Design the pushing blade of a small table robot. It hangs between the ends of two arms that swing about a common axis, the datum here; sizes in mm with the blade level.

The arms are 3.4 thick, with inner faces 91.2 apart. Their ends are 18 high, centred 21.9 below the axis, and reach 51.8 ahead of it. Each has two holes for 2.2 screws, 47 ahead, 16.9 and 26.9 below.

The floor is 51.5 below. At 17° down the edge must be within 3 of the floor without touching; at 40° up it must be at least 40 clear. The robot's body between the arms is 74 wide and reaches 38 ahead, its eyes 41. The wheels measure 90 over the tyres, and the blade should clear their path; 110 is the widest allowed.

It pushes with 1.8 N, anywhere along its width. Indoor use, 200 a year.

At 98 mm the blade covers the wheels' path and ends flush with the arms' outer faces. It is 26.4 mm high and 3 mm thick. Its lower edge lies 35.5 mm below the axis, which puts it 1.9 mm over the floor at 17° down.

A push of 1.8 N in the middle bends it with 1.8 × 91 / 4 = 41 N mm, or about 1 MPa, so 3 mm is ample.

Behind each end stands a lug 8 mm wide and 8 mm long, which takes the two screws from the side. The lugs are 75.2 mm apart and so pass outside the 74 mm body. The arm's end also sits in a recess 0.8 mm deep, which stops it turning on its screws.

PETG takes knocks well. The blade prints on its front face with the lugs upward, so the pushing face comes out flat and nothing needs supports. The upper edge has a small step.

The part in OpenSCAD (millimetres):

```openscad
// Blade. The flat blade, with a lug and a shallow housing for each arm; its origin is on the lift axis.

$fn = 96;
eps = 0.01;

PIVOT_Z = 51.5;
LEAD_IN = 0.4;  // chamfer at the mouth of a seat
SLIP = 0.2;  // play a side of a printed seat
PILOT = 1.8;  // hole for a 2.2 thread-forming screw
BLADE_W = 98;
BLADE_LOW = 16;
BLADE_H = 26.4;
BLADE_STEP = 1.2;
BLADE_LAND = 1;
BLADE_REACH = 54;
BLADE_T = 3;
BLADE_HOUSING = 0.8;
ARM_T = 3.4;
ARM_DROP = 45;  // angle to the elbow
ARM_CRANK = 31;  // length to the elbow
ARM_FOOT_H = 18;  // height at the blade
LUG_W = 8;
LUG_L = 8;
LUG_SCREW_PITCH = 10;
ARM_OUT_X = BLADE_W / 2;
ARM_IN_X = ARM_OUT_X - ARM_T;
ELBOW = [-ARM_CRANK * cos(ARM_DROP), -ARM_CRANK * sin(ARM_DROP)];
BLADE_BACK = BLADE_T - BLADE_REACH;
LUG_SCREWS = [for (side = [-1, 1]) [BLADE_BACK + LUG_L / 2, ELBOW[1] + side * LUG_SCREW_PITCH / 2]];

front = -BLADE_REACH;
low = BLADE_LOW - PIVOT_Z;
high = low + BLADE_H;
step = high - BLADE_STEP;

// A hole with a lead-in, down from the origin.
module seat(d, depth) {
    translate([0, 0, -depth - eps])
        cylinder(d = d, h = depth + 2 * eps);
    translate([0, 0, -LEAD_IN])
        cylinder(r1 = d / 2, r2 = d / 2 + LEAD_IN + eps, h = LEAD_IN + eps);
}

module plate() {
    rotate([90, 0, 90])
        linear_extrude(BLADE_W, center = true)
            polygon([
                [front, low + LEAD_IN],
                [front + LEAD_IN, low],
                [BLADE_BACK, low],
                [BLADE_BACK, high],
                [front + BLADE_LAND + BLADE_STEP, high],
                [front + BLADE_LAND, step],
                [front + LEAD_IN, step],
                [front, step - LEAD_IN]
            ]);
}

// The shallow recess for the foot of an arm, open at the back and the end of the blade.
module housing() {
    h = ARM_FOOT_H + 2 * SLIP;
    translate([ARM_IN_X, BLADE_BACK - BLADE_HOUSING, ELBOW[1] - h / 2])
        cube([ARM_T + eps, BLADE_HOUSING + eps, h]);
}

// A lug with its free end chamfered, rooted in the blade.
module lug() {
    translate([ARM_IN_X, BLADE_BACK, ELBOW[1]])
        hull() {
            translate([-LUG_W, -eps, -ARM_FOOT_H / 2])
                cube([LUG_W, LUG_L - LEAD_IN + eps, ARM_FOOT_H]);
            translate([-LUG_W + LEAD_IN, 0, -ARM_FOOT_H / 2 + LEAD_IN])
                cube([LUG_W - 2 * LEAD_IN, LUG_L, ARM_FOOT_H - 2 * LEAD_IN]);
        }
}

module blade() {
    difference() {
        plate();
        for (side = [0, 1])
            mirror([side, 0, 0])
                housing();
    }
    for (side = [0, 1])
        mirror([side, 0, 0])
            difference() {
                lug();
                for (p = LUG_SCREWS)
                    translate([ARM_IN_X, p[0], p[1]])
                        rotate([0, 90, 0])
                            seat(PILOT, LUG_W);
            }
}

blade();
```
